This part closes the rear of a 130 mm square servo motor and carries a bearing, a brake and an encoder. Heights run from the frame's end face, forward positive.

- Frame: bore 120 H7; four M6 threads at (39, 57) mm from the axis, repeated every 90°.
- Bearing 47 × 14 mm, from −6.3 to +7.7, free to slide; a wave washer behind it needs 2 mm. Radial load 174 N.
- Brake, 110 mm across: base at −1.4, centring bore 55, its floor at +8.4; three M4 screws on a 101 mm circle at 105°, 225° and 345°. Torque 14.9 N m.
- Encoder plate and cover seat at −12. Plate: two M3 at radius 26.5, at 0° and 180°, free to flex inside radius 23.5. Cover: bore 70, three M3 at radius 43, at 30°, 150° and 270°.
- An 18 mm shaft stub reaches back to −10.3, where the encoder's hub enters it.
- M8 screw heads pass the corners at radius 72.5.
- IP65; 12,000 a year.

Four centred neighbours on two sides, plus many bosses, suit a die casting in A380 with the fits turned afterwards. The frame spigot is 119.98 mm and 5 mm long, with an O-ring groove. It and the bearing seat are turned in one chucking, so the bearing runs true to the frame.

The bearing hub does two jobs. Its 47 mm bore takes the bearing, with the floor at −8.3 for the washer, and its 54.9 mm outside centres the brake. That leaves a wall of about 4 mm. It ends at +7.7, so 0.7 mm remains under the brake for the bearing to float.

Round the hub the floor is 3.8 mm thick, stiffened by six ribs about 3 mm thick. M4 threads 7.5 mm deep stand in raised pads, so their drill holes stay blind. At the rear a 69.92 mm spigot with its own O-ring centres the cover. A recess 47 mm across and 0.7 mm deep frees the encoder plate. Pockets keep the corners thin.

The model, in CadQuery:

```python
"""Rear shield."""

import math

import cadquery as cq

SQUARE = 130
REAR_L = 12
SCOOP, SHOULDER_R = 44.5, 5  # clears the heads of ISO 4762 M8 mounting screws
REAR_SCOOP_R = 2.5
REAR_BOLT_AT, BOLT_POCKET_R, BOLT_POCKET_DEPTH = (39, 57), 6, 4
STOCK, DRAFT, CORE_DRAFT, LEAD_IN = 0.6, 1, 2, 0.5
PITCH = {2: 0.4, 2.5: 0.45, 3: 0.5, 4: 0.7, 5: 0.8, 6: 1}
CLEAR = {2: 2.2, 2.5: 2.9, 3: 3.4, 4: 4.5, 6: 6.6}
RING_GROOVE_W = 2
RING_GROOVE_DEPTH = 1.15
RING_LAND = 1
SPIGOT_L, SHIELD_PLAY, COVER_PLAY = 5, 0.02, 0.08
STATOR_D = 122
FRAME_REAR_BORE = 120
REAR_BEARING = (20, 47, 14)
REAR_HUB_D, REAR_HUB_H, REAR_ROOM_D, REAR_FLOOR, REAR_SHAFT_HOLE, WAVE_GAP = 55, 7.7, 115, -8.2, 24, 2
RIB_W = 2.2
POCKET_WALL = 2.5
REAR_RIBS = -2.4
SCREW_BOSS_D = 7
CORE_PIN_D = 4
CORE_PIN_R = 64.4
CORE_PIN_ANGLE = 51
BRAKE_PCD = 101
BRAKE_PAD_H = -1.4
BRAKE_PAD_D = 8.5
BRAKE_THREAD = 7.5
BRAKE_PILOT_ROOT = BRAKE_PAD_H - 0.6
FIXING_ANGLE = 105
WING_SCREW_R = 26.5
WING_THREAD = 6.5
WING_RELIEF = 0.7
WING_RECESS_D = 47
COVER_SCREW_R, COVER_SCREW_ANGLE, COVER_THREAD = 43, 30, 6
COVER_SEAT_D = 70
COVER_SPIGOT_L = 4.5
COVER_SPIGOT_BORE = 61.5
CENTRE = [(0, 0)]


def polar(radius, count, start=0):
    """Points evenly spaced round a circle."""
    angles = [math.radians(start + 360 * k / count) for k in range(count)]
    return [(radius * math.cos(a), radius * math.sin(a)) for a in angles]


def quarter_turns(x, y):
    """A point and its copies at every quarter turn."""
    return [(x, y), (-y, x), (-x, -y), (y, -x)]


REAR_BOLTS = quarter_turns(*REAR_BOLT_AT)
BRAKE_SCREWS = polar(BRAKE_PCD / 2, 3, FIXING_ANGLE)
COVER_SCREWS = polar(COVER_SCREW_R, 3, COVER_SCREW_ANGLE)


def lean(height, angle):
    return abs(height) * math.tan(math.radians(angle))


def turned(points):
    """Revolves an outline of (diameter, z) about z."""
    outline = [(d / 2, z) for d, z in points]
    return cq.Workplane("XZ").polyline(outline).close().revolve(360, (0, 0, 0), (0, 1, 0))


def cone(d0, z0, d1, z1, at=CENTRE):
    """A cone or cylinder along z at each point."""
    (low, d_low), (high, d_high) = sorted([(z0, d0), (z1, d1)])
    base = cq.Vector(0, 0, low)
    if d0 == d1:
        solid = cq.Solid.makeCylinder(d0 / 2, high - low, base)
    else:
        solid = cq.Solid.makeCone(d_low / 2, d_high / 2, high - low, base)
    return cq.Workplane("XY").pushPoints(at).eachpoint(lambda loc: solid.moved(loc))


def bore(d, z0, z1, at=CENTRE):
    return cone(d, z0, d, z1, at)


def lead_in(d, z, way):
    """The chamfer at the mouth of a bore that runs from z along way."""
    return cone(d + 2 * LEAD_IN, z, d, z + way * LEAD_IN)


def boss(d, root, tip, angle=DRAFT, at=CENTRE):
    """A drafted boss or cored hole, d across at its root."""
    return cone(d, root, d - 2 * lean(tip - root, angle), tip, at)


def trough(inner, outer, mouth, floor, radius, angle=CORE_DRAFT):
    """A cored pocket between two diameters, with draft and a filleted floor."""
    slope = 2 * lean(floor - mouth, angle)
    ring = turned([(inner, mouth), (outer, mouth), (outer - slope, floor), (inner + slope, floor)])
    return ring.faces("<Z").edges().fillet(radius)


def drafted(outline, z, height, angle=DRAFT):
    """Solids from z either way, narrowing by a draft angle; outline(inset) gives their section."""
    ends = list(outline(lean(height, angle)))
    solids = []
    for face in outline(0):
        end = min(ends, key=lambda f: (f.Center() - face.Center()).Length)
        wires = [
            face.outerWire().moved(cq.Location(cq.Vector(0, 0, z))),
            end.outerWire().moved(cq.Location(cq.Vector(0, 0, z + height))),
        ]
        solids.append(cq.Solid.makeLoft(wires, True))
    return solids


def cored(outline, mouth, depth, radius, bosses=()):
    """Pockets along z from an outline of their mouths, round any bosses, with draft and a filleted floor."""
    cores = []
    for solid in drafted(outline, mouth, depth, CORE_DRAFT):
        core = cq.Workplane(obj=solid)
        for standing in bosses:
            core = core.cut(standing)
        core = core.faces(">Z" if depth > 0 else "<Z").edges().fillet(radius)
        cores.append(core.val())
    return cq.Workplane("XY").newObject(cores)


def tap_drill_depth(size, depth):
    return depth + 1.6 * PITCH[size]


def tapped(body, size, z, depth, at, way=-1):
    """Cuts blind tapped holes that run from z along way, with their tap drill's holes beyond."""
    body = body.cut(bore(size, z, z + way * depth, at))
    return body.cut(bore(size - PITCH[size], z, z + way * tap_drill_depth(size, depth), at))


def spigot(seat, play, root, length, way):
    """Outline (diameter, z) of a spigot with its O-ring groove, from its tip to its root."""
    d, groove = seat - play, seat - 2 * RING_GROOVE_DEPTH
    far = RING_LAND + RING_GROOVE_W
    rows = [(d - 2 * LEAD_IN, length), (d, length - LEAD_IN), (d, far), (groove, far), (groove, RING_LAND), (d, RING_LAND), (d, 0)]
    return [(dia, root + way * h) for dia, h in rows]


def turn_spigot(seat, play, root, length, way, inner):
    """What turning takes off a spigot, its end face down to a diameter, and the face round it."""
    tip, beyond = root + way * length, root + way * (length + 2 * STOCK)
    return turned([(inner, beyond), (inner, tip), *spigot(seat, play, root, length, way), (2 * SQUARE, root), (2 * SQUARE, beyond)])


def body_outline(inset):
    """The square with its four corners scooped for the mounting bolts."""
    a, b = SQUARE / 2 - inset, SCOOP - inset
    points = [(a, -b), (a, b), (b, b), (b, a), (-b, a), (-b, b), (-a, b), (-a, -b), (-b, -b), (-b, -a), (b, -a), (b, -b), (a, -b)]
    near = SCOOP + 1
    return (
        cq.Sketch()
        .polygon(points)
        .vertices(">X or <X or >Y or <Y")
        .fillet(SHOULDER_R - inset)
        .reset()
        .vertices(cq.selectors.BoxSelector((-near, -near, -1), (near, near, 1)))
        .fillet(REAR_SCOOP_R + inset)
        .reset()
    )


def bolt_pockets(inset):
    """Pockets for the heads of the bolts, open to the outside."""
    x, y = REAR_BOLT_AT
    return (
        cq.Sketch()
        .push(quarter_turns(x - BOLT_POCKET_R + 12, y - BOLT_POCKET_R + 12))
        .rect(24 - 2 * inset, 24 - 2 * inset)
        .reset()
        .vertices()
        .fillet(BOLT_POCKET_R - inset)
        .reset()
    )


def bays(inset):
    """The room's bays between six ribs and round the bosses of the wing screws."""
    sketch = cq.Sketch().circle(REAR_ROOM_D / 2 - inset).circle((REAR_HUB_D + STOCK) / 2 + inset, mode="s")
    for angle in (0, 60, 120):
        sketch = sketch.rect(SQUARE, RIB_W + 2 * inset, angle, mode="s")
    return (
        sketch.push(polar(WING_SCREW_R + 1.5, 2))
        .circle(SCREW_BOSS_D / 2 + inset, mode="s")
        .reset()
        .vertices()
        .fillet(2 - inset)
        .reset()
    )


def corner_pockets(inset):
    """Pockets along one side that keep a shield's corners thin; they lie outside its O-ring and drain along grooves in the frame's outside"""
    left = -(SCOOP - POCKET_WALL - inset)
    right = REAR_BOLT_AT[0] - BOLT_POCKET_R - 2 - inset
    top = SQUARE / 2 - POCKET_WALL - inset
    return (
        cq.Sketch()
        .polygon([(left, 0), (right, 0), (right, top), (left, top), (left, 0)])
        .circle(STATOR_D / 2 + 1.6 + inset, mode="s")
        .vertices()
        .fillet(1.3 - inset)
        .reset()
    )


REAR_SEAT_FLOOR = REAR_HUB_H - REAR_BEARING[2] - WAVE_GAP


def rear_shield_casting():
    back, tip = -REAR_L - STOCK, SPIGOT_L + STOCK
    mouth = REAR_HUB_H + STOCK
    part = cq.Workplane(obj=drafted(body_outline, STOCK, -REAR_L - 2 * STOCK)[0])
    part = part.cut(cored(bolt_pockets, back, BOLT_POCKET_DEPTH + STOCK, 0.7))

    # spigot, room, bearing hub, ribs and bosses
    part = part.union(boss(FRAME_REAR_BORE + 2 * STOCK, 0, tip))
    part = part.union(boss(REAR_HUB_D + 10, tip, mouth))
    bosses = [
        boss(BRAKE_PAD_D, mouth, REAR_FLOOR, -CORE_DRAFT, BRAKE_SCREWS),
        boss(SCREW_BOSS_D, mouth, REAR_FLOOR, -CORE_DRAFT, COVER_SCREWS),
    ]
    part = part.cut(cored(bays, mouth, REAR_FLOOR - mouth, 0.7, bosses))
    part = part.cut(trough(REAR_HUB_D + STOCK + 1, REAR_ROOM_D - 1, mouth, REAR_RIBS, 1, 2 * CORE_DRAFT))
    pockets = cored(corner_pockets, STOCK, REAR_FLOOR - STOCK, 0.8)
    for k in range(4):
        part = part.cut(pockets.rotate((0, 0, 0), (0, 0, 1), 90 * k))
    core_pins = polar(CORE_PIN_R, 4, CORE_PIN_ANGLE)
    part = part.cut(boss(CORE_PIN_D, STOCK, POCKET_WALL + BOLT_POCKET_DEPTH - REAR_L, CORE_DRAFT, core_pins))
    part = part.cut(boss(CLEAR[6] - STOCK, BOLT_POCKET_DEPTH - REAR_L, STOCK, CORE_DRAFT, REAR_BOLTS))
    part = part.union(boss(BRAKE_PAD_D, REAR_RIBS, BRAKE_PAD_H + STOCK, CORE_DRAFT, BRAKE_SCREWS))
    part = part.cut(boss(REAR_BEARING[1] - STOCK, mouth, REAR_SEAT_FLOOR + STOCK, CORE_DRAFT))
    part = part.cut(boss(REAR_SHAFT_HOLE, REAR_SEAT_FLOOR + STOCK, back, CORE_DRAFT))

    # spigot for the encoder cover
    part = part.union(boss(COVER_SEAT_D + 2 * STOCK, back, back - COVER_SPIGOT_L))
    part = part.cut(boss(COVER_SPIGOT_BORE - STOCK, back - COVER_SPIGOT_L, back, CORE_DRAFT))
    return part.cut(boss(WING_RECESS_D, back, WING_RELIEF - REAR_L, CORE_DRAFT))  # frees the spring plate's wings


hub, root = REAR_HUB_D - 0.1, BRAKE_PILOT_ROOT
brake_pilot = turned([(hub - 2 * LEAD_IN, REAR_HUB_H), (hub, REAR_HUB_H - LEAD_IN), (hub, root), (hub + 6, root), (hub + 6, REAR_HUB_H)])

part = (
    rear_shield_casting()
    .cut(turn_spigot(FRAME_REAR_BORE, SHIELD_PLAY, 0, SPIGOT_L, 1, REAR_ROOM_D - 2))
    .cut(turn_spigot(COVER_SEAT_D, COVER_PLAY, -REAR_L, COVER_SPIGOT_L, -1, COVER_SPIGOT_BORE - 4))
    .cut(bore(COVER_SPIGOT_BORE, -REAR_L, -REAR_L - COVER_SPIGOT_L))
    .cut(bore(2 * SQUARE, REAR_HUB_H, REAR_HUB_H + 1))
    .cut(brake_pilot)
    .cut(bore(REAR_BEARING[1], REAR_HUB_H, REAR_SEAT_FLOOR))
    .cut(lead_in(REAR_BEARING[1], REAR_HUB_H, -1))
    .cut(bore(BRAKE_PAD_D + 1, BRAKE_PAD_H, BRAKE_PAD_H + 1, BRAKE_SCREWS))
)
part = tapped(part, 4, BRAKE_PAD_H, BRAKE_THREAD, BRAKE_SCREWS)
part = tapped(part, 3, -REAR_L, COVER_THREAD, COVER_SCREWS, 1)
part = tapped(part, 3, -REAR_L, WING_THREAD, polar(WING_SCREW_R, 2), 1)
part = part.cut(bore(CLEAR[6], -REAR_L, SPIGOT_L, REAR_BOLTS))

result = part
```
